Guests set a lamp's reach by loosening this nut, sliding a tube and tightening again, all by bare hand. Distances run outward from the arm's mouth.

The nut screws on a steel lock body with an M14 × 1 male thread from 2.6 to 8.5 mm. Behind the thread, a 15 mm shoulder faces outward at 1 mm. A slit plastic ferrule sits in the body's end. Its outer cone tapers from 12.4 mm diameter at 10.4 mm to 10.8 mm at 13.4 mm, 15° to the axis. The nut must push on that cone and close the ferrule on the 9.525 mm lacquered tube, which passes right through and must not be scratched. The tube has to hold a 50 N pull. Half a turn back should free it.

Indoor use; 300 a year.

Free-cutting brass C360 turns cleanly and runs well on a steel thread. Cone and thread are cut in one chucking so that they share an axis, and the ferrule closes evenly.

Inside, the thread runs from 2.3 to 8.4 mm, then a 14.2 mm relief lets the tool run out. A 15° cone narrows from 12.6 mm at 10 mm to a 10 mm bore, which clears the tube by 0.24 mm all round. The nut's back face stands 1.3 mm off the shoulder, so tightening ends on the ferrule and not on the body.

Outside, a 16 mm band about 8 mm long is knurled for the fingers. It is turned and knurled while the blank is still solid, because only 0.9 mm of wall remains over the relief. In front, a 13.5 mm neck and a 15 mm bead finish the nut. It is painted black, with thread and cone masked.

CAD program (CadQuery, mm):

```python
"""Lock nut."""

from math import radians, tan
import cadquery as cq

EDGE = 0.3  # broken edges of turned pieces
BODY_CHAMFER = 0.5
LOCK_THREAD = 14
RELIEF_L = 1.6
NUT_D, NUT_START, KNURL_END, NECK_D, BEAD_D, BEAD_Z, NUT_END = 16, 2.3, 10.7, 13.5, 15, 15.3, 16.8
NUT_OUTSIDE = [(NUT_D - 2 * EDGE, NUT_START), (NUT_D, NUT_START + EDGE), (NUT_D, KNURL_END), (NECK_D, KNURL_END + (NUT_D - NECK_D) / 2),
               (NECK_D, BEAD_Z - (BEAD_D - NECK_D) / 2), (BEAD_D, BEAD_Z), (BEAD_D, NUT_END - BODY_CHAMFER), (BEAD_D - 2 * BODY_CHAMFER, NUT_END)]
NUT_RELIEF_D = 14.2
CONE_Z = 10
CONE_D = 12.6
CONE_ANGLE = 15
NUT_BORE = 10


def cone_z(d):
    """Where the lock nut's cone has a given diameter."""
    return CONE_Z + (CONE_D - d) / 2 / tan(radians(CONE_ANGLE))


def half_section(*points):
    """The outline that is revolved into a round piece, from (diameter, z) points."""
    return cq.Workplane("XZ").polyline([(d / 2, z) for d, z in points]).close()


relief_z = CONE_Z - RELIEF_L
# the band at NUT_D is knurled
nut = half_section(
    (LOCK_THREAD, NUT_START), *NUT_OUTSIDE, (NUT_BORE, NUT_END), (NUT_BORE, cone_z(NUT_BORE)), (CONE_D, CONE_Z),
    (NUT_RELIEF_D, CONE_Z), (NUT_RELIEF_D, relief_z), (LOCK_THREAD, relief_z),
).revolve(360, (0, 0, 0), (0, 1, 0))

result = nut
```
